- Lets a user tighten a centrifuge lid to 3 N m by hand, without tools, and lift the lid by it.
- Datum: the bottom face of its aluminium bush. The bush is 22 mm across up to 10 mm, then 18 mm and knurled up to 30 mm, with a groove 3 mm wide and 1 mm deep from 14 mm.
- After assembly, a 4 × 20 mm pin is driven sideways through the bush at 5.5 mm height, with a punch.
- The lid's top lies 1.5 mm below datum out to 23 mm radius, then rises gently.
- Spins at 25,000 rpm; autoclaved at 121 °C; wiped with ethanol.
- 600 a year here, and 3,000 more on sister rotors.

At 3,600 a year a mould pays, and PPS-GF40 stands steam and ethanol. The knob is moulded straight over its bush and fills the groove and knurl.

Sixty ribs bring it to 59.8 mm across, so 3 N m takes 100 N at the rim. At that radius the spin adds only ρv² = 1,650 × 78² = 10 MPa.

A solid knob would sink and cool slowly, so it is cored from below to walls of about 2 to 3.5 mm, with six 1.2 mm webs tying the boss to the neck. The ribs run along the mould's pull with 1.5° draft, and the core has 1°. The mould parts at the ribbed band's lower edge.

Two 5.5 mm holes, drilled through the neck after moulding, let pin and punch reach the bush, so the pin bears in metal only.

The model, in CadQuery:

```python
"""Knob."""

from math import radians, tan
import cadquery as cq

EDGE = 0.5
GUIDE_D = 10
KNOB_R, KNOB_H, KNOB_NECK_R, BAND_Z, BAND_TOP, CROWN_R, BADGE_DEPTH = 29, 33, 21.5, 15, 29.5, 18, 0.4
RIBS, RIB_H, RIB_TOP, DRAFT = 60, 0.9, 28, 1.5
RIB_BASE, RIB_DEPTH, RIB_FLANK = 2.9, 1.65, 57  # a rib's section, its base sunk into the band
KNOB_WALL, WEBS, WEB_T, CORE_DRAFT = 3, 6, 1.2, 1  # coring
THRUST_R, THRUST_H, BUSH_R, BUSH_L, BUSH_DEPTH = 11, 10, 9, KNOB_H - KNOB_WALL, 13  # knurled above its foot
KEY_Z, KEY_W, KEY_DEPTH = 14, 3, 1  # a groove that keys the plastic
CROSS_D = 4
CROSS_Z = 5.5
ACCESS_D = 5.5  # lets pin and punch through the knob's neck
BUSH_SKIN = [(BUSH_R, BUSH_L, -EDGE), (BUSH_R, THRUST_H, EDGE), (THRUST_R, THRUST_H), (THRUST_R, 0, -0.3)]
BUSH_BORE = [(GUIDE_D / 2, 0, -0.3), (GUIDE_D / 2, BUSH_DEPTH)]


def half_section(corners):
    """The face within the corners, with their fillets and chamfers."""
    points = [corner[:2] for corner in corners]
    section = cq.Sketch().polygon(points + points[:1])
    for r, z, size in (corner for corner in corners if len(corner) == 3):
        section.reset().vertices(cq.selectors.NearestToPointSelector((r, z, 0)))
        if size > 0:
            section.fillet(size)
        else:
            section.chamfer(-size)
    return section.reset()


def make_bush():
    section = (
        half_section([(0, BUSH_L), *BUSH_SKIN, *BUSH_BORE, (0, BUSH_DEPTH)])
        .push([(BUSH_R, KEY_Z + KEY_W / 2)])
        .rect(2 * KEY_DEPTH, KEY_W, mode="s")
        .reset()
    )
    cross_hole = (
        cq.Workplane("YZ", origin=(0, 0, CROSS_Z))
        .circle(CROSS_D / 2)
        .extrude(1.5 * THRUST_R, both=True)
    )
    return cq.Workplane("XZ").placeSketch(section).revolve(360, (0, 0, 0), (0, 1, 0)).cut(cross_hole)


def make_knob_moulding():
    """The knob as it leaves the mould, which parts at the lower edge of the ribbed band."""
    out, core = tan(radians(DRAFT)), tan(radians(CORE_DRAFT))
    roof, skirt_roof = KNOB_H - KNOB_WALL, BAND_TOP - 1.5
    inside, skirt, boss_draft = KNOB_NECK_R - KNOB_WALL, KNOB_R - KNOB_WALL, (roof - THRUST_H) * core
    section = half_section([
        (0, roof), (BUSH_R - KEY_DEPTH, roof), (BUSH_R - KEY_DEPTH, THRUST_H), (THRUST_R, THRUST_H), (THRUST_R + boss_draft, roof, 1),
        (inside - roof * core, roof, 1), (inside, 0), (KNOB_NECK_R - roof * core, 0), (KNOB_NECK_R, roof - 0.5, 1),
        (skirt - (skirt_roof - BAND_Z) * out, skirt_roof, 1), (skirt, BAND_Z), (KNOB_R, BAND_Z),
        (KNOB_R - (BAND_TOP - BAND_Z) * out, BAND_TOP, 1), (CROWN_R + EDGE, KNOB_H), (CROWN_R, KNOB_H),
        (CROWN_R - BADGE_DEPTH / 2, KNOB_H - BADGE_DEPTH), (0, KNOB_H - BADGE_DEPTH)])
    body = cq.Workplane("XZ").placeSketch(section).revolve(360, (0, 0, 0), (0, 1, 0))

    # grip ribs
    rib_sections = (
        cq.Sketch()
        .parray(KNOB_R + RIB_H - RIB_DEPTH / 2, 0, 360, RIBS)
        .trapezoid(RIB_BASE, RIB_DEPTH, RIB_FLANK, angle=-90)
        .reset()
    )
    ribs = (
        cq.Workplane("XY", origin=(0, 0, BAND_Z))
        .placeSketch(rib_sections)
        .extrude(RIB_TOP - BAND_Z, taper=DRAFT)
    )

    # webs between boss and neck
    webs = (
        cq.Workplane("XY", origin=(0, 0, THRUST_H + 1))
        .polarArray((THRUST_R + inside) / 2, 180 / WEBS, 360, WEBS)
        .rect(inside - THRUST_R + 1, WEB_T)
        .extrude(roof - THRUST_H - 0.5, taper=-CORE_DRAFT)
    )
    return body.union(ribs).union(webs).cut(make_bush())


access_hole = (
    cq.Workplane("YZ", origin=(0, 0, CROSS_Z))
    .circle(ACCESS_D / 2)
    .extrude(KNOB_R, both=True)
)

result = make_knob_moulding().cut(access_hole)
```
